Palm of a soft five-finger hand; ten a year, indoors. Datum: x from the back, y from the thumb edge, z from the top.

Finger gripping faces: x 8.5, y 13/31/49/67, cells from z −10.5 up. The thumb follows a slope through (42.5, 13, −18), leaning out 25°; its gripping face is 6.5 under the slope, its cells start 9.5 down. Roots reach 16 back, 14 wide, the last 11 stepped 1.5 below the gripping face, then a 5.6 x 2 collar and 3 mm tube. Each is squeezed with 65 N; the finger bends inward by 8.75° at each slot, the first 11 above its cells' start and the rest every 11, 70° in all for a long finger.

Five couplings, 7 x 15, top at z −112, x 7, y 11 to 45 by 8.5; 6 mm hexagons, hose barbs ending at −142. The thumb arrives with its coupling fitted.

Cover screws 2.5 x 12, y/z: 3/−6, 3/−44, 3/−110, 3/−137, 77/−6, 77/−44, 53/−107, 53/−122, 53/−137; on the slope 7 and 58 down, ±10. Width limit 90; wrist clamp opens to 65.

Seats, channels and a wedge at ten a year suit printing. I use PLA and stand the piece on its wrist, so seats and channels print as upright walls and only the hose bay's roof needs support.

The slab is 80 mm wide and 17 thick at the knuckles. It narrows to a wrist of 56 x 13 mm, which the stand clamp takes. A wedge carries the thumb.

The five seats are 14.4 mm wide with the root's 1.5 mm step in the floor, so a finger can't pull out. Each finger's first bend lies just beyond the palm's edge, so the seat doesn't hinder its curl. Tubes run in channels 4 mm wide, with R15 bends for the fingers' lines.

The thumb's coupling has to pass from the slope to the back, so a window 7.6 mm wide goes through the wedge. In the wrist, cradles grip each coupling by its hexagons and take the push when a hose goes on. The barbs stand in an open bay 42 mm wide and 7 deep. Cover screws form their thread in 2 mm pilots.

The model, in build123d:

```python
"""Palm."""

import math
from build123d import *

PITCH = 11
WIDTH = 14
STRIP_T = 3
TAIL_L = 16
BOSS_L, BOSS_STEP = 11, 1.5  # the root is a dovetail, thicker by one step on each face
SOCKET_L = 8
BEAD_D = 5.6
BEAD_L = 2
SEAT_PLAY = 0.2  # a side
SEAT_RELIEF = 12  # degrees by which a seat falls away from the first slot on
LEAD_IN, EDGE = 0.5, 0.3  # chamfers
COUPLING_D, COUPLING_L = 7, 15
COLLAR_D = 5
TUBE_HEX_L = 2.5
TUBE_COLLAR_L = 6.5
HOSE_HEX_L = 5
HUB_D = 80
PALM_W, PALM_T = 80, 17
PALM_L, WRIST_T = 143, 13
HEEL_Z, WRIST_Z = -47, -76
WRIST_W = 56
FINGER_GAP, FINGER_X, FINGER_Z = 18, 8.5, -10.5  # pitch of the row, its gripping face, and where its root cells begin
THUMB_X, THUMB_Z, THUMB_LEAN = 42.5, -18, 25
THUMB_W, THUMB_FLARE = 26, 50  # width of the wedge's face, and the slope of its far flank
THUMB_FACE, THUMB_SUNK = 6.5, 9.5  # the thumb's root, below its cover's seat and below the wedge's corner
BACK_T = 5
THUMB_COVER_T = 4
SCREW_EDGE = 3
KNUCKLE_SCREW, HEEL_SCREW = -6, -44
THUMB_SIDE_SCREWS, FAR_SIDE_SCREWS = (-110, -137), (-107, -122, -137)  # in the wrist
THUMB_SCREWS = (7, 58)
CHANNEL_W, CHANNEL_R = 4, 15
THUMB_WAY_W, THUMB_WAY_END, THUMB_WAY_LIP = 7.6, 56, 2  # the window in the wedge, which the thumb's coupling passes
THUMB_WAY_BACK = -83
TUBE_STRAIGHT, CHANNEL_TO = 7, -66  # the channels draw in to the wrist from this far behind a root, to this height
PORT_GAP, PORT_DEEP = 8.5, 16  # the five couplings in the wrist
BAY_W, BAY_L = 42, 7  # where the supply hoses are pushed on
TAPPING_PILOT = 2
PILOT_L = 9.5
HIGH = (Align.CENTER, Align.CENTER, Align.MAX)
SEAT_W = WIDTH + 2 * SEAT_PLAY
BOSS_END = BOSS_L - TAIL_L
FINGER_YS = [PALM_W / 2 + (k - 1.5) * FINGER_GAP for k in range(4)]
FINGER_ROOTS = [Pos(FINGER_X, y, FINGER_Z) * Rot(0, -90, 0) for y in FINGER_YS]
THUMB_SEAT = Pos(THUMB_X, THUMB_W / 2, THUMB_Z) * Rot(0, 0, 180) * Rot(0, -90 - THUMB_LEAN, 0)
THUMB_ROOT = THUMB_SEAT * Pos(-THUMB_SUNK, 0, -THUMB_FACE)
WEDGE_Z = THUMB_Z - (THUMB_X - WRIST_T) / math.tan(math.radians(THUMB_LEAN))
LINE_X = FINGER_X - STRIP_T / 2
CHANNEL_DEEP = LINE_X + CHANNEL_W / 2
PORT_YS = [WRIST_W / 2 + (k - 2) * PORT_GAP for k in range(5)]
COUPLING_Z = PORT_DEEP + COUPLING_L - PALM_L
PALM_OUTLINE = [(0, 0), (0, -PALM_L), (WRIST_W, -PALM_L), (WRIST_W, WRIST_Z), (PALM_W, HEEL_Z), (PALM_W, 0)]
BACK_SCREWS = [Pos(-BACK_T, y, z) * Rot(0, -90, 0) for y, zs in (
    (SCREW_EDGE, (KNUCKLE_SCREW, HEEL_SCREW, *THUMB_SIDE_SCREWS)),
    (PALM_W - SCREW_EDGE, (KNUCKLE_SCREW, HEEL_SCREW)),
    (WRIST_W - SCREW_EDGE, FAR_SIDE_SCREWS)) for z in zs]
THUMB_COVER_SCREWS = [Pos(-x, side * (THUMB_W / 2 - SCREW_EDGE), THUMB_COVER_T) for x in THUMB_SCREWS for side in (-1, 1)]


def root_seat(start):
    """The room for a finger's root, from start on, with the dovetail's ramp in its floor"""
    with BuildPart() as seat:
        with BuildSketch(Plane.XZ):
            Polygon((start, -BOSS_STEP), (BOSS_END, -BOSS_STEP), (BOSS_END + BOSS_STEP, 0), (PITCH, 0),
                    (3 * PITCH, -2 * PITCH * math.tan(math.radians(SEAT_RELIEF))), (3 * PITCH, HUB_D / 2), (start, HUB_D / 2), align=None)
        extrude(amount=SEAT_W / 2, both=True)
        with Locations((-TAIL_L, 0, -BOSS_STEP)):
            Box(BEAD_L + 2 * SEAT_PLAY, BEAD_D + 2 * SEAT_PLAY, BOSS_STEP + HUB_D / 2, align=(Align.MAX, Align.CENTER, Align.MIN))
    return seat.part


def palm_line(k):
    """Corners of a tube's way from its socket to the wrist: 0 is the thumb's, 1 to 4 the fingers'"""
    root = [THUMB_ROOT, *FINGER_ROOTS][k]
    return [(root * Pos(x, 0, STRIP_T / 2)).position for x in (SOCKET_L - TAIL_L, -TAIL_L - TUBE_STRAIGHT)] + [
        Vector(LINE_X, PORT_YS[k], z) for z in (CHANNEL_TO, COUPLING_Z + TUBE_COLLAR_L)]


def on_wedge(down, deep):
    """x and z of a place down the wedge's slope and under its face."""
    at = (THUMB_SEAT * Pos(-down, 0, -deep)).position
    return at.X, at.Z


seat = root_seat(-TAIL_L - SEAT_PLAY)
slope = Plane(THUMB_SEAT * Pos(0, -THUMB_W / 2, 0) * Rot(90 - THUMB_FLARE, 0, 0))
with BuildPart() as palm:
    # Ball of the thumb
    with BuildSketch(Plane.XZ):
        Polygon((0, 0), (0, WEDGE_Z), (WRIST_T, WEDGE_Z), (THUMB_X, THUMB_Z), (PALM_T, 0), align=None)
    extrude(amount=-PALM_W)
    split(bisect_by=slope, keep=Keep.BOTTOM)
    # Slab, thinning and narrowing to the wrist
    with BuildSketch(Plane.XZ):
        Polygon((0, 0), (0, -PALM_L), (WRIST_T, -PALM_L), (WRIST_T, WEDGE_Z), (PALM_T, HEEL_Z), (PALM_T, 0), align=None)
    extrude(amount=-PALM_W)
    with BuildSketch(Plane.YZ):
        Polygon(*PALM_OUTLINE, align=None)
    extrude(amount=THUMB_X, mode=Mode.INTERSECT)
    # Five root seats
    with Locations(*FINGER_ROOTS, THUMB_ROOT):
        add(seat, mode=Mode.SUBTRACT)
    # Tube channels under the back cover
    for k in range(len(PORT_YS)):
        corners = [(p.Y, p.Z) for p in palm_line(k)]
        with BuildSketch(Plane.YZ):
            with BuildLine():
                if k:
                    FilletPolyline(*corners, radius=CHANNEL_R)
                else:
                    Line(*corners[2:])
                offset(amount=CHANNEL_W / 2)
            make_face()
        extrude(amount=CHANNEL_DEEP, mode=Mode.SUBTRACT)
    # The window by which the thumb's line crosses from under its cover to the back
    with BuildSketch(Plane.XZ.offset(-PORT_YS[0])):
        Polygon(on_wedge(THUMB_SUNK + BOSS_L, 0), on_wedge(THUMB_SUNK + BOSS_L, THUMB_FACE + BOSS_STEP),
                on_wedge(THUMB_SUNK + TAIL_L + TUBE_STRAIGHT, THUMB_FACE + BOSS_STEP), (CHANNEL_W, CHANNEL_TO + LEAD_IN), (0, CHANNEL_TO + LEAD_IN),
                (0, THUMB_WAY_BACK), on_wedge(THUMB_WAY_END, THUMB_WAY_LIP), on_wedge(THUMB_WAY_END, 0), align=None)
    extrude(amount=THUMB_WAY_W / 2, both=True, mode=Mode.SUBTRACT)
    # Cradles that hold each coupling by the ends of its two hexagons, and the bay for the supply hoses
    body, collar = (COUPLING_D + SEAT_PLAY) / 2, (COLLAR_D + SEAT_PLAY) / 2
    foot, head, neck = COUPLING_Z - COUPLING_L - HOSE_HEX_L, COUPLING_Z + TUBE_HEX_L + EDGE, COUPLING_Z + TUBE_COLLAR_L
    flank = [(collar, -PALM_L), (collar, foot), (body, foot), (body, head), (collar, head + body - collar), (collar, neck), (0, neck + collar)]
    with BuildSketch(Plane.YZ):
        with Locations(*[(y, 0) for y in PORT_YS]):
            Polygon(*flank, *[(-y, z) for y, z in flank[-2::-1]], align=None)
    extrude(amount=LINE_X + COUPLING_D / 2, mode=Mode.SUBTRACT)
    with BuildSketch(Plane.YZ):
        with Locations((WRIST_W / 2, -PALM_L)):
            RectangleRounded(BAY_W, 2 * BAY_L, 1)
    extrude(amount=WRIST_T, mode=Mode.SUBTRACT)
    # Pilot holes for the cover screws
    with Locations(*[s * Pos(0, 0, -BACK_T) for s in BACK_SCREWS], *[THUMB_SEAT * s * Pos(0, 0, -THUMB_COVER_T) for s in THUMB_COVER_SCREWS]):
        Cylinder(TAPPING_PILOT / 2, PILOT_L, align=HIGH, mode=Mode.SUBTRACT)
        Cone(TAPPING_PILOT / 2, TAPPING_PILOT / 2 + EDGE, EDGE, align=HIGH, mode=Mode.SUBTRACT)

result = palm.part
```
